This part closes the gearbox of a powered knee and carries two bearings. Measure outward along the knee axis from the outer face of the reducer's fixed ring.

- Fixed ring: 85 mm, with twelve 4.5 mm holes on a 75 mm circle. Ten take M4 cap screws (7 mm heads) into the housing, two take spring pins. The housing's 85 H7 bore goes on for 17 mm.
- Inside, a cup of 63.1 mm turns, up to 21.8 mm.
- From 22.5 to 25 mm sits a 64.6 mm clamp ring with eight M3 on a 57 mm circle. It presses on the outer ring of the output bearing, 40 x 51 x 5, at 26 to 31 mm.
- Outside, a bearing of 63.5 bore and 6.35 width starts at 26.5 mm.
- A 46.8 mm hub with an O-ring leaves through the end; its 63 mm flange turns at 35 mm.

Each bearing brings up to 1 kN radially. Grease must stay in. We need two a year.

Everything here is round and must share one axis, so I turn it from 7075-T6 bar, with the register, its face and the output bearing's seat in one chucking.

The barrel is squeezed. The cup needs room inside, so I bore 65.2 mm; the screw heads reach in to 68 mm, so the outside is 67.5. That leaves a 1.15 mm wall. Two bearings at 1 kN, some 22 mm beyond the flange, bend it with only about 11 MPa.

At the end the metal thickens. The output bearing sits in a 51 mm seat against a lip with a 47 mm bore, in which the hub's O-ring seals. Eight M3 threads run through between seat and journal. Outside, a 63.47 mm journal lets the other bearing slide on with retaining compound, up to a shoulder.

The flange is 8 mm thick, with an O-ring groove 1.2 mm wide and 0.8 deep inside the screw circle.

The model, in CadQuery:

```python
"""Gear cover. z runs outward along the knee axis, and the fixed ring's outer face lies at z = 9."""

import cadquery as cq

CLEAR = {2: 2.4, 3: 3.4, 4: 4.5, 5: 5.5, 6: 6.6}
LEAD_IN = 0.5
SLIP = 0.03
GEAR_OD = 85  # circular spline outer diameter, h7
GEAR_PCD = 75  # its bolt circle
GEAR_N = 12  # its holes: ten screws of class 12.9 and two spring pins
SPLINE_SEAT = 9
OUTPUT_BEARING, OUTPUT_SHOULDERS = (40, 51, 5), (42.5, 47)  # crossed rollers; how far what bears on the inner and on the outer ring may reach
SHANK_BEARING = (63.5, 76.2, 6.35)
SHANK_JOURNAL = SHANK_BEARING[0] - SLIP
OUTPUT_Z = 35
OUTPUT_END = OUTPUT_Z + OUTPUT_BEARING[2]
NEAR_Z = 35.5
CUP_ROOM_D = 65.2
COVER_FLANGE, COVER_BARREL_D, COVER_END = 8, 67.5, 43.5
RETAINER_LOW = 31.5
RETAINER_THICK = 2.5
RETAINER_NIP = 0.1
RETAINER_CIRCLE = 28.5
COVER_ROOM_END = RETAINER_LOW + RETAINER_THICK + RETAINER_NIP
SEAL, SEAL_GROOVE = (67, 1), (1.2, 0.8)  # an O-ring on each face of the circular spline, inside its screws: bore, cord; groove width, depth
SEAL_D = sum(SEAL)


def section(points):
    """The half section of a turned piece, from (diameter, z) pairs; a third number chamfers that corner."""
    flat, out = [cq.Vector(p[0] / 2, p[1]) for p in points], []
    for k, (point, corner) in enumerate(zip(points, flat)):
        ends = [flat[k - 1], flat[(k + 1) % len(flat)]]
        out += [corner + (end - corner).normalized() * point[2] for end in ends] if len(point) > 2 else [corner]
    return [(p.x, p.y) for p in out]


COVER_OUTSIDE = [(GEAR_OD - SLIP, SPLINE_SEAT, LEAD_IN), (GEAR_OD - SLIP, SPLINE_SEAT + COVER_FLANGE, LEAD_IN), (COVER_BARREL_D, SPLINE_SEAT + COVER_FLANGE),
                 (COVER_BARREL_D, NEAR_Z), (SHANK_JOURNAL, NEAR_Z), (SHANK_JOURNAL, COVER_END, LEAD_IN)]
COVER_INSIDE = [(OUTPUT_SHOULDERS[1], COVER_END, LEAD_IN), (OUTPUT_SHOULDERS[1], OUTPUT_END), (OUTPUT_BEARING[1], OUTPUT_END), (OUTPUT_BEARING[1], COVER_ROOM_END, 0.3),
                (CUP_ROOM_D, COVER_ROOM_END, LEAD_IN), (CUP_ROOM_D, SPLINE_SEAT)]

wide, deep = SEAL_GROOVE
seal_groove = (
    cq.Workplane("XY", origin=(0, 0, SPLINE_SEAT))
    .circle((SEAL_D + wide) / 2)
    .circle((SEAL_D - wide) / 2)
    .extrude(deep)
)
spline_holes = (
    cq.Workplane("XY", origin=(0, 0, SPLINE_SEAT))
    .polarArray(GEAR_PCD / 2, 0, 360, GEAR_N)
    .circle(CLEAR[4] / 2)
    .extrude(COVER_FLANGE)
)
retainer_holes = (
    cq.Workplane("XY", origin=(0, 0, COVER_ROOM_END))
    .polarArray(RETAINER_CIRCLE, 0, 360, 8)
    .circle(3 / 2)
    .extrude(COVER_END - COVER_ROOM_END)
)

cover = (
    cq.Workplane("XZ")
    .polyline(section(COVER_OUTSIDE + COVER_INSIDE))
    .close()
    .revolve(360, (0, 0), (0, 1))
    .cut(seal_groove)
    .cut(spline_holes)
    .cut(retainer_holes)
)

result = cover
```
